A servo's motor, giving 8.2 mN m at stall and 16,600 rpm, needs a pinion on its 1.5 mm shaft, which has a knurl 1.55 mm across from 0.4 to 2.4 mm below its end. The pinion drives an acetal wheel (51 teeth, module 0.3, 20 degrees, shift -0.45, ratio 5.67) on an axis 9.0 mm away, lying 0.4 to 1.5 mm below the shaft's end. Motor and pinion are pushed together through a 4.9 mm bore in the case, and the motor's bearing boss begins 3.5 mm below the shaft's end; the run is 100,000 a year.

Nine teeth give the ratio. So few would be undercut, and a shift of 0.45 nearly cures that and leaves 0.36 mm of wall over the bore. Shifted this far the teeth run almost to a point, so the blank is turned to 3.5 mm instead of the full 3.57, which leaves a land on each tip. It passes the 4.9 mm bore easily.

The tooth load is only 8.2 / 1.35 = 6 N, against acetal, so brass is strong enough and needs no hardening. It is also soft enough for the steel knurl to cut its own seat in a plain 1.5 mm bore. The bore is held to H9, so that the knurl always bites.

At 2.4 mm long, flush with the shaft's end, the pinion covers the whole knurl and overlaps the wheel on both sides. It is turned from bar and hobbed.

The part in CadQuery (millimetres):

```python
"""Motor pinion. Origin: on the axis, at the shaft's end; +z points to the motor, and the bore's chamfered mouth faces it."""

import math
import cadquery as cq

STAGE_1 = (0.3, 9, 51, 0.45, 20)
BACKLASH = 0.05  # modules off each gear's teeth


def pinion(stage):
    return stage[0], stage[1], stage[3], stage[4]


def tip_d(gear):
    module, teeth, shift, _ = gear
    return module * (teeth + 2 + 2 * shift)


MOTOR_PINION_D = 3.5
MOTOR_PINION_L = 2.4
EDGE = 0.15  # chamfer of the turned blanks
MOTOR_SHAFT_D = 1.5


def teeth(gear, tip, backlash=BACKLASH):
    """An involute spur gear's outline, with a tooth on +x."""
    module, count, shift, pressure_angle = gear
    alpha = math.radians(pressure_angle)
    pitch_r = module * count / 2
    base_r, root_r, tip_r = pitch_r * math.cos(alpha), pitch_r - module * (1.25 - shift), tip / 2
    thickness = module * (math.pi / 2 + 2 * shift * math.tan(alpha) - backlash)

    def half(r):
        a = math.acos(min(base_r / r, 1))
        return thickness / (2 * pitch_r) + math.tan(alpha) - alpha - math.tan(a) + a

    def point(r, angle):
        return r * math.cos(angle), r * math.sin(angle)

    radii = [base_r + (tip_r - base_r) * (k / 4) ** 1.5 for k in range(5)]
    step = 2 * math.pi / count
    foot = half(base_r)
    outline = cq.Workplane("XY").moveTo(*point(root_r, -foot))
    for k in range(count):
        mid = k * step
        rising = [point(r, mid - half(r)) for r in radii]
        falling = [point(r, mid + half(r)) for r in reversed(radii)]
        outline = (
            outline.lineTo(*rising[0])
            .spline(rising[1:], includeCurrent=True)
            .threePointArc(point(tip_r, mid), falling[0])
            .spline(falling[1:], includeCurrent=True)
            .lineTo(*point(root_r, mid + foot))
            .threePointArc(point(root_r, mid + step / 2), point(root_r, mid + step - foot))
        )
    return outline.close()


def pinion_profile(tip, length):
    """A pinion's blank as (radius, z), from its end down to z = 0."""
    r = tip / 2
    return [(r - EDGE, length), (r, length - EDGE), (r, EDGE), (r - EDGE, 0)]


gear = pinion(STAGE_1)
tip = MOTOR_PINION_D
length = MOTOR_PINION_L
bore = MOTOR_SHAFT_D

mouth = EDGE / 2
blank = (
    cq.Workplane("XZ")
    .polyline([(bore / 2, length - mouth), (bore / 2 + mouth, length), *pinion_profile(tip, length), (bore / 2, 0)])
    .close()
    .revolve(360, (0, 0), (0, 1))
)

result = blank.intersect(teeth(gear, tip_d(gear) + 0.02).extrude(length))
```
